Please design the gas-side cover of a pressure sensor. A stretched foil 0.05 mm thick is welded across its top, and that top face is the datum; depths go down from it.

The foil, of alloy 625, must be free over 40 mm and is trimmed at 49 mm. It pulls inward with 6.5 N per mm of edge. A baffle 36 mm across and 0.5 mm thick, with six tabs reaching 39.6 mm, has its underside at depth 1.5. Gas runs outward beneath it in a gap of 0.4 mm and rises round its edge. A slotted trap disc, 21.6 mm across and 0.3 mm thick, lies flush with the floor of that gap; its slots lie between radii 6.3 and 8.7. Gas arrives through a tube, 12.7 mm outside and 10.2 mm inside, whose end is at depth 4.0.

The gas ranges from vacuum to 2.6 bar absolute, with air at 1 bar outside, so the cover bears 1 bar inward and 1.6 bar outward. The gas holds chlorine and fluorine compounds. We build 1,500 a year.

The foil's tension must not change with heat, so the cover is of the same alloy 625, turned from bar. Every step opens upward except the tube's socket, 12.75 mm across and 2 mm deep, which opens below.

From the top, the bore steps down:

- 40 mm to the baffle's seat at depth 1.5
- 38 mm to the gap's floor at 1.9, leaving 1 mm round the baffle for the gas
- 22 mm to the trap's seat at 2.2
- 19 mm to 3.0, a chamber that feeds all the slots

The cover is 6 mm high. Its rim, 4.5 mm wide, carries the foil's pull at 6.5 × 20 / 27 = 4.8 MPa. The foil pulls at the top, 3 mm above the middle of the rim's height, so bending adds 6.5 × 20 × 3 / (4.5 × 6² / 6) = 14.4 MPa there. Together that is 19 MPa, a seventh of the foil's 130 MPa, and the floor, left out of this sum, lowers it. The top is lapped after stress relief, so that the foil lies flat for welding.

The model, in build123d:

```python
"""Process cover. Heights go up from its underside at z = 0; the datum, the top face, is at z = 6."""

from build123d import *

BORE = 10.2
SOCKET_D = 12.75
CAPSULE_D, FREE_D = 49, 40
PROCESS_H, PROCESS_SOCKET = 6, 2
BAFFLE_GAP = 0.4
BAFFLE_SEAT = 4.5
CHANNEL_D = 38
TRAP_T = 0.3
TRAP_SEAT_D = 22
PLENUM_D = 19
PLENUM_H = 0.8
TRAP_SEAT = BAFFLE_SEAT - BAFFLE_GAP - TRAP_T


def section(*corners):
    """Half section of a round piece, from (diameter, height) corners."""
    with BuildSketch(Plane.XZ) as sketch:
        Polygon(*[(d / 2, z) for d, z in corners], align=None)
    return sketch.sketch


channel, plenum = BAFFLE_SEAT - BAFFLE_GAP, TRAP_SEAT - PLENUM_H
with BuildPart() as cover:
    revolve(section((SOCKET_D, 0), (CAPSULE_D, 0), (CAPSULE_D, PROCESS_H),
                    (FREE_D, PROCESS_H), (FREE_D, BAFFLE_SEAT), (CHANNEL_D, BAFFLE_SEAT), (CHANNEL_D, channel),
                    (TRAP_SEAT_D, channel), (TRAP_SEAT_D, TRAP_SEAT), (PLENUM_D, TRAP_SEAT), (PLENUM_D, plenum),
                    (BORE, plenum), (BORE, PROCESS_SOCKET), (SOCKET_D, PROCESS_SOCKET)))

result = cover.part
```
